A spraying drone's body is two end frames joined by two side members; this is the right one. Datum: on its axis, 8.4 mm forward of mid-length, x rearward, y outboard, z up.
- End frames meet it at x -168.2 and 185, on planes 17° off square, their tops leaning forward. Their plugs, 21.5 x 51.5 mm and 46 long, are bonded inside it.
- M4 screws cross it and the plugs at (x, z) -161.1, 12.4; -130, -12.4; 154.4, -12.4; 170.3, 12.4.
- Arm cradles bear on its outer face, y 15, by M4 screws at -30, 10.6; -20.9, -13.7; 20.9, 13.7; 30, -10.6.
- A tank seat lies on top, z 30, with M4 screws at x -112.5 and 87.5, y -7.
- Tank bolts in 10 mm sleeves pass upright at x -87.5 and 62.5, y -5.5. Two 5.5 mm leads and a 3 mm cable run lengthwise past them.
- Bending: 130 N m, upright.
- Outdoors, with crop chemicals; 2,000 a year.

The leads and the plugs need a hollow member, and every neighbour bolts to a flat face. That makes it a rectangular box: 60 x 30 mm with 4 mm walls, in 6061-T6. It is stock section, so it only has to be sawn, drilled, tapped and anodised.

Bending is mild. At the sleeve holes, 130 N m over 7,300 mm³ gives 18 MPa. The wall is set by its threads: 4 mm gives an M4 screw one diameter of engagement, so the cradle and seat screws need no nuts inside a closed box.

The inside is 22 x 52 mm, which leaves 0.25 mm of glue round each plug. Beside a 10 mm sleeve there remain 11.5 mm for the leads.

Both ends are sawn at the same 17°, so they are parallel. The plug screws enter by 4.5 mm clearance holes in the inner wall and thread into the outer one. The tank bolts' sleeves pass through 10.1 mm holes, top and bottom.

The model, in CadQuery:

```python
"""Right rail."""

import math
import cadquery as cq

HINGE_X, HINGE_Y, HINGE_RISE, HINGE_TILT = 227.5, 203, 42, 5
BODY_Y = 165
RAIL_W, RAIL_H, RAIL_WALL, RAIL_SLOPE = 30, 60, 4, 12
RAIL_Y, RAIL_ENDS, RAIL_MITRE = BODY_Y - RAIL_W / 2, (-168.2, 185), RAIL_SLOPE + HINGE_TILT
FRAME_FACES = (62, 46)  # front and rear, from each hinge line toward the tank
PLUG_CELLS = (10.5, 33)
PLUG_SCREW_Z = 13
FOLD, ARM_RISE = 132.5, 3.5
ROOT_AT = 45
TUBE_OFFSET = 8
COLLAR_AT = 150
CRADLE_SCREWS = (-52, -78)
SEAT_X = (-155, 130)
SEAT_SCREWS = (-100, 100)
TANK_BOLTS = (-75, 75)
TANK_BOLT_Y = RAIL_Y - 5.5
BOLT_SLEEVE_D = 10
SCREW_D, SCREW_CLEAR_D = 4, 4.5
SIDES = (-1, 1)

mitre = math.radians(RAIL_MITRE)

# The front end frame, in the rail's own frame; the rear one is alike about the origin
FRONT = cq.Location((0, 0, 0), (0, -RAIL_SLOPE, 0)) * cq.Location((-HINGE_X, 0, HINGE_RISE), (0, -HINGE_TILT, 0))


def spot(place, *point):
    return cq.Vector((place * cq.Location(cq.Vector(*point))).toTuple()[0])


def rail_screws():
    """For the plugs, in the rail's frame: (along, up)."""
    hinge = spot(FRONT, 0, 0, 0)
    points = []
    for out, face in zip(SIDES, FRAME_FACES):
        for past, z in zip(PLUG_CELLS, (PLUG_SCREW_Z, -PLUG_SCREW_Z)):
            x = -out * (hinge.x + (face + past + hinge.z * math.sin(mitre)) / math.cos(mitre))
            points.append((x - z * math.sin(mitre), z * math.cos(mitre)))
    return points


def cradle_screws():
    """For the cradles, in the rail's frame: (along, up)."""
    arm = FRONT * cq.Location((0, HINGE_Y, 0), (0, 0, 135 - FOLD))
    tube = arm * cq.Location((ROOT_AT, TUBE_OFFSET, 0), (0, -ARM_RISE, 0))
    collar = spot(tube, COLLAR_AT, 0, 0)
    along = collar - spot(tube, 0, 0, 0)
    upward = cq.Vector(-along.z, 0, along.x).normalized()
    front = [collar + upward * y for y in CRADLE_SCREWS]
    return [(-out * p.x, -out * p.z) for out in SIDES for p in front]


# Square tube with mitred ends
lean = RAIL_H / 2 * math.tan(mitre)
bar = (
    cq.Workplane("XZ")
    .polyline([
        (RAIL_ENDS[0] + lean, -RAIL_H / 2),
        (RAIL_ENDS[1] + lean, -RAIL_H / 2),
        (RAIL_ENDS[1] - lean, RAIL_H / 2),
        (RAIL_ENDS[0] - lean, RAIL_H / 2),
    ])
    .close()
    .extrude(RAIL_W / 2, both=True)
    .cut(cq.Workplane("XY").box(500, RAIL_W - 2 * RAIL_WALL, RAIL_H - 2 * RAIL_WALL))
)

# Plug and cradle screws: tapped in the outer wall, clearance in the inner one
plugs = rail_screws()
bar = (
    bar.copyWorkplane(cq.Workplane("XZ", origin=(0, RAIL_W / 2, 0)))
    .pushPoints(plugs + cradle_screws())
    .circle(SCREW_D / 2)
    .cutBlind(RAIL_WALL + 1)
)
bar = (
    bar.copyWorkplane(cq.Workplane("XZ", origin=(0, -RAIL_W / 2, 0)))
    .pushPoints(plugs)
    .circle(SCREW_CLEAR_D / 2)
    .cutBlind(-(RAIL_WALL + 1))
)

# Tank bolts through both walls, seat screws in the top one
top = cq.Workplane("XY", origin=(sum(SEAT_X) / 2, 0, RAIL_H / 2))
bar = (
    bar.copyWorkplane(top)
    .pushPoints([(x, TANK_BOLT_Y - RAIL_Y) for x in TANK_BOLTS])
    .circle((BOLT_SLEEVE_D + 0.1) / 2)
    .cutBlind(-RAIL_H)
)
bar = (
    bar.copyWorkplane(top)
    .pushPoints([(x, -7) for x in SEAT_SCREWS])
    .circle(SCREW_D / 2)
    .cutBlind(-(RAIL_WALL + 1))
)

result = bar
```
